- Holds one swinging mower blade to a plastic disc that turns at 2,800 rpm. The blade must pivot freely when the screw is tight.
- Datum: the mouth of a brass M4 insert, flush with its boss. The insert is 5 mm across and 6 mm long, and its first 0.8 mm is bored out to 4.1 mm.
- Blade: 0.76 mm thick, with a 5.6 mm hole.
- The blade may have at most 0.5 mm of end play, since the blades of a second disc pass close to it.
- A guard's edge lies 6.2 mm below the datum. Stay above it.
- Pull from the blade: 18 N sideways, plus blows from stones.
- The owner changes blades with a hex key.
- Sap, water and grit all round.
- 400,000 a year.

To be tight and still leave the blade free, the screw needs a shoulder that seats on the insert. It is 4.8 mm across and 1.2 mm long, so the blade has 0.4 mm of radial and 0.44 mm of end play: enough to swing with grit in the gap.

The steady pull is small. At 0.8 mm from the seat, 18 N bends the 3.56 mm neck with about 3 MPa. Stones set the size, so the thread is M4 and the steel is hardened. The 9 mm head still covers the hole's edge by 1.3 mm when the blade lies fully to one side. It is 2.8 mm high, ends 4.0 mm below the insert and is bevelled. A 2.5 mm hex socket goes 1.8 mm deep.

400,000 a year call for cold heading and a rolled thread, which waste hardly any steel. Zinc plating protects it for the life of a blade.

Shaking and blows could work a plain screw loose, and a lost screw throws the blade. So the thread carries a nylon locking patch, 3 mm long and starting 1.5 mm from the tip. The program doesn't draw it, so the order for the screws must name it. The patch wears each time the screw is turned out, so new blades come with new screws.

The part in build123d (millimetres):

```python
"""Blade screw."""

import math
from build123d import *

BLADE_SCREW = (4.8, 1.2, 6)
SCREW_HEAD = (9, 2.8, 2.5, 1.8)
CUT = Mode.SUBTRACT


def polar(radius, degrees):
    return radius * math.cos(math.radians(degrees)), radius * math.sin(math.radians(degrees))


def ring_of(radius, count, first=0):
    return [polar(radius, first + k * 360 / count) for k in range(count)]


def outline(points, z=0, inset=0, on=Plane.XY):
    """A sketch through corners (u, v) or (u, v, radius), z above its plane, with every side moved in by inset."""
    corners = [Vector(p[0], p[1], z) for p in points]
    turn = math.copysign(1, sum(a.cross(b).Z for a, b in zip(corners, corners[1:] + corners[:1])))
    edges, ends = [], []
    for k, p in enumerate(corners):
        a, b = (p - corners[k - 1]).normalized(), (corners[(k + 1) % len(corners)] - p).normalized()
        left = Vector(-a.Y - b.Y, a.X + b.X) / (1 + a.dot(b))
        p, hand = p + left * inset * turn, math.copysign(1, a.cross(b).Z)
        r = max(points[k][2] - inset * hand * turn, 0.3) if len(points[k]) > 2 and points[k][2] else 0
        run = r * abs(a.cross(b).Z) / (1 + a.dot(b))
        ends.append((p - a * run, p + (left - left.normalized()) * r * hand if r else None, p + b * run))
    for (start, middle, end), after in zip(ends, ends[1:] + ends[:1]):
        if middle is not None:
            edges.append(Edge.make_three_point_arc(start, middle, end))
        if (after[0] - end).length > 1e-6:
            edges.append(Edge.make_line(end, after[0]))
    return on * Face(Wire(edges))


def profile(points):
    """A sketch of (radius, z) to revolve about the z axis."""
    return outline(points, on=Plane.XZ)


def shoulder_screw(d, long, thread):
    """The end of its shoulder lies on z = 0, and the thread points to -z, which is up in the mower."""
    head, high, key, deep = SCREW_HEAD
    with BuildPart() as screw:
        revolve(profile([(0, -thread), (1.5, -thread), (2, 0.5 - thread), (2, -0.7), (1.78, -0.7), (1.78, 0), (d / 2, 0), (d / 2, long), (head / 2, long), (head / 2, long + high - 0.8), (head / 2 - 1.2, long + high), (0, long + high)]), Axis.Z)
        extrude(outline(ring_of(key / math.sqrt(3), 6), long + high), deep, dir=(0, 0, -1), mode=CUT)
    return screw.part


result = shoulder_screw(*BLADE_SCREW)
```
